A self-driving ice resurfacer watches for people with a laser scanner of 0.67 kg that hangs head down behind the bumper, and this part carries it from the rear face of a 40 mm square steel crossbar. The scanner's mounting face must be level and lie at the bar's mid-height, with the scanner's axis on the machine's centreline 55 mm behind the bar; its 4 mm thick base, 140 mm across the machine and 100 along it, takes two M6 x 12 screws from below, 60 mm to either side of the axis. Shocks reach 10 g in spray and snow, the scan must not tilt, and 40 are needed a year.

The scanner hangs beside the bar, so a plain shelf welded by its front edge is enough. It is laser-cut from S235, 150 mm wide and 110 deep, so that it covers the scanner's base with 5 mm to spare all round. Its rounded corners have an 8 mm radius. Black paint, put on after welding, keeps spray and snow from rusting it.

Strength asks for little: at 10 g the scanner pulls with 66 N and the plate's own 1.03 kg with 101 N, both at 55 mm. That makes 9.2 N m, and the root sees about 6 MPa. The thread sets the thickness. The M6 x 12 screws pass 4 mm of base, and the remaining 8 mm engage fully in an 8 mm plate, so no nuts are needed on top where a hand hardly reaches. The same thickness keeps the shelf stiff, which keeps the scan level.

The underside lies at the bar's mid-height, so the plate's edge meets flat steel there and can be welded above and below.

The model, in build123d:

```python
"""Scanner plate, drawn upside down about the scanner's axis: the scanner's mounting face is z = 8, and the edge at y = -55 is welded to the bar."""

from build123d import *

def grid(xs, ys, *more):
    return [(x, y, *more) for x in xs for y in ys]


def rect(x0, y0, x1, y1):
    return [(x0, y0), (x1, y0), (x1, y1), (x0, y1)]


def outline(edge, r=0):
    """The face inside an outline, with its corners rounded by r."""
    with BuildSketch() as sketch:
        with BuildLine():
            last, through = edge[0], []
            for item in [*edge[1:], edge[0]]:
                if isinstance(item, list):
                    through = item
                    continue
                if len(through) > 1:
                    Spline(last, *through, item)
                elif through:
                    ThreePointArc(last, through[0], item)
                else:
                    Line(last, item)
                last, through = item, []
        make_face()
        if r:
            fillet(sketch.vertices(), r)
    face = sketch.face()
    return face if face.normal_at().Z > 0 else -face


def feet(size, at=(0, 0), *more):
    """The screws of a boxed unit."""
    return [(at[0] + x, at[1] + y, *more) for x, y in grid((size[0] / 2 + 10, -size[0] / 2 - 10), (size[1] / 2 - 15, 15 - size[1] / 2) if size[1] > 165 else (0,))]


SCANNER = (100, 100, 42)
SCANNER_PLATE_T = 8
edge = rect(-75, -55, 75, 55)
t = SCANNER_PLATE_T
holes = feet(SCANNER, (0, 0), 6)
windows = ()
r = 8
window_r = 0

with BuildPart() as part:
    extrude(outline(edge, r), t)
    for window in windows:
        extrude(outline(window, window_r), t, mode=Mode.SUBTRACT)
    for x, y, d in holes:
        with Locations((x, y, t)):
            Hole(d / 2)

result = part.part
```
